Design the hub that joins a rubber tyre to a gearmotor's shaft on a small robot car. From the gearbox's face, the shaft reaches out 9.3 mm; it is 3 mm round with a flat that leaves 2.5 mm. A fixed cover reaches 1.5 mm from that face, and nothing may stand further out than 19 mm. The tyre is a ring 9.6 mm wide with a 37.8 mm bore, and has a groove in the middle of the bore, 3.6 mm wide at its mouth and 0.5 mm deep. A hub carries up to 8.5 N, when a user presses on the car, and 0.11 N m if the wheel is held and the motor stalls. It must go on with a press and stay on when the 175 g car is lifted by one wheel. Volume: 40,000 a year, for indoor use.

At 40,000 a year this is a moulding, in ABS. The rim is 38.6 mm across, so the tyre is stretched by 0.8 mm on the diameter, and a rib 0.5 mm high sits in its groove. Six forked spokes join the rim to a boss 7.4 mm across. The openings between the spokes are drafted from mid-width, where the mould parts.

The D-shaped bore takes 7.2 mm of shaft with 0.04 mm of play, so the flat drives. Two crush ribs, 3 mm long, keep the hub on; I estimate 60 N to pull it off, against under 2 N for the car's weight. A 2.4 mm eye in the outer face lets a pin push the shaft out.

The flat is the weak spot. At stall, half of it carries about 0.11 / 0.00075 = 147 N on some 1.1 x 6 mm, a mean of 22 MPa and about twice that at the edge. That is close to what ABS stands, so it needs a test.

The model, in CadQuery:

```python
"""Wheel hub. z is its axis and points outward from the hub's inner face, which lies 2.1 mm out from the gearbox's face."""

import math
import cadquery as cq

DRAFT = 0.8
LEAN = math.tan(math.radians(DRAFT))
TYRE_W = 9.6
RIM_R, RIM_BORE_R, WHEEL_X = 19.3, 17.1, 30.4
BEAD_W, BEAD_H = 3.6, 0.5  # rib on the rim that keeps the tyre on
HUB_W, HUB_BOSS_R, HUB_EYE_D, HUB_DISH = 10.5, 3.7, 2.4, 0.6
SPOKES = 6
SPOKE_W = 1.6
SPOKE_END_R = 18.2
BOSS_AT_R, SMALL_BOSS_R, SMALL_BORE, BIG_BOSS_R, BIG_BORE, BIG_BORE_DEPTH = 9.6, 2.7, 3.0, 3.5, 5.0, 2.5
FORK_ROOT, FORK_END, FORK_WALL, FORK_POCKET_R = (10.5, 2.1), (18.4, 4.9), 1.1, 16.2
HUB_PLAY, HUB_CRUSH, HUB_RIB_R, HUB_RIB_L = 0.04, 0.12, 0.3, 3  # only two short crush ribs grip the shaft: about 60 N pull a wheel off
MOTOR_FACE_X = 28.3
SHAFT_D = 3
SHAFT_FLAT = 2.5
SHAFT_L = 9.3


def polar(r, degrees):
    return r * math.cos(math.radians(degrees)), r * math.sin(math.radians(degrees))


def cored(places, d, mouth, floor):
    """Holes that a mould's pins leave: d across halfway down, and drafted."""
    depth = abs(mouth - floor)
    taper = depth / 2 * LEAN
    pin = cq.Solid.makeCone(d / 2 + taper, d / 2 - taper, depth, cq.Vector(0, 0, mouth), cq.Vector(0, 0, 1 if floor > mouth else -1))
    return cq.Workplane("XY").pushPoints(places).eachpoint(lambda place: pin.moved(place))


def turned(profile):
    """A feature revolved about z from corners (r, z)."""
    return cq.Workplane("XZ").polyline(profile).close().revolve(360, (0, 0, 0), (0, 1, 0))


def fork(inset):
    """Closed outline of a spoke's forked end, with its sides moved in by inset."""
    (root_r, root_w), (end_r, end_w) = FORK_ROOT, FORK_END
    return [(root_r, inset - root_w), (end_r, inset - end_w), (end_r, end_w - inset), (root_r, root_w - inset), (root_r, inset - root_w)]


def without_bosses(sketch):
    for radius, start in ((SMALL_BOSS_R, 0), (BIG_BOSS_R, 360 / SPOKES)):
        sketch = sketch.reset().parray(BOSS_AT_R, start, 360, SPOKES // 2).circle(radius, mode="s")
    return sketch.reset().clean()


def hub_windows():
    """The openings between the six spokes and in their forked ends."""
    (root_r, root_w), (end_r, end_w) = FORK_ROOT, FORK_END
    spoke = [(0, -SPOKE_W / 2), (BOSS_AT_R, -SPOKE_W / 2), (root_r, -root_w), (end_r, -end_w),
             (end_r, end_w), (root_r, root_w), (BOSS_AT_R, SPOKE_W / 2), (0, SPOKE_W / 2), (0, -SPOKE_W / 2)]
    windows = (
        cq.Sketch()
        .circle(RIM_BORE_R)
        .parray(0, 0, 360, SPOKES)
        .polygon(spoke, mode="s")
        .reset()
        .circle(HUB_BOSS_R, mode="s")
    )
    windows = (
        without_bosses(windows)
        .vertices()
        .filter(lambda v: v.Center().Length >= HUB_BOSS_R + 0.1)
        .fillet(0.45)
        .reset()
    )
    pockets = (
        cq.Sketch()
        .parray(0, 0, 360, SPOKES)
        .polygon(fork(FORK_WALL))
        .reset()
        .circle(FORK_POCKET_R, mode="i")
    )
    pockets = without_bosses(pockets).vertices().fillet(0.3).reset()
    return windows, pockets


def drafted_windows():
    """Narrowest at the parting, in the middle of the hub."""
    return (
        cq.Workplane("XY")
        .placeSketch(*hub_windows())
        .extrude(HUB_W / 2, taper=DRAFT)
        .mirror("XY", (0, 0, HUB_W / 2), union=True)
    )


HUB_BORE_DEPTH = MOTOR_FACE_X + SHAFT_L - WHEEL_X


def hub_bore():
    """D-bore for the N20's 3 mm shaft, with its ribs and lead-in. The flat carries the torque."""
    rib = HUB_RIB_R - HUB_CRUSH
    d = SHAFT_D + HUB_PLAY
    flat = cq.Workplane("XY").center(0, SHAFT_FLAT + HUB_PLAY / 2).rect(d, d).extrude(HUB_BORE_DEPTH)
    ribs = (
        cq.Workplane("XY", origin=(0, 0, HUB_BORE_DEPTH - HUB_RIB_L))
        .pushPoints([polar(SHAFT_D / 2 + rib, angle) for angle in (225, 315)])
        .circle(HUB_RIB_R)
        .extrude(HUB_RIB_L)
    )
    lead_in = cq.Workplane(obj=cq.Solid.makeCone(SHAFT_D / 2 + 0.4, SHAFT_D / 2 - 0.7, 1.1))
    return cq.Workplane("XY").circle(d / 2).extrude(HUB_BORE_DEPTH).cut(flat).cut(ribs).union(lead_in)


bead = (TYRE_W - BEAD_W) / 2

# the spokes stand proud of the rim, slope down to it, and sink toward the eye
slope = (
    turned([(0, TYRE_W), (SPOKE_END_R, TYRE_W), (SPOKE_END_R - 0.7, HUB_W), (BOSS_AT_R - BIG_BOSS_R - 0.4, HUB_W),
            (HUB_BOSS_R - 0.4, HUB_W - HUB_DISH), (0, HUB_W - HUB_DISH)])
    .faces(">Z")
    .edges(cq.selectors.RadiusNthSelector(-1))
    .fillet(0.8)
)
face = (
    cq.Workplane("XY", origin=(0, 0, TYRE_W))
    .placeSketch(cq.Sketch().circle(FORK_POCKET_R - 1).parray(0, 0, 360, SPOKES).polygon(fork(-0.2)).reset().clean())
    .extrude(HUB_W)
    .intersect(slope)
)

hub = (
    turned([(0, 0), (RIM_R - bead * LEAN, 0), (RIM_R, bead), (RIM_R + BEAD_H - 0.03, bead + BEAD_H), (RIM_R + BEAD_H, HUB_W / 2),
            (RIM_R + BEAD_H - 0.02, TYRE_W - bead - BEAD_H), (RIM_R, TYRE_W - bead), (RIM_R - bead * LEAN, TYRE_W), (0, TYRE_W)])
    .faces("<Z or >Z")
    .edges()
    .fillet(0.3)
    .union(face)
    .cut(drafted_windows())
)
bosses = [polar(BOSS_AT_R, k * 360 / SPOKES) for k in range(SPOKES)]
for mouth, way in ((0, 1), (HUB_W, -1)):
    hub = hub.cut(cored(bosses, SMALL_BORE, mouth, HUB_W / 2))
    hub = hub.cut(cored(bosses[1::2], BIG_BORE, mouth, mouth + way * BIG_BORE_DEPTH))
hub = hub.cut(hub_bore()).cut(cored([(0, 0)], HUB_EYE_D, HUB_W, HUB_BORE_DEPTH))

result = hub
```
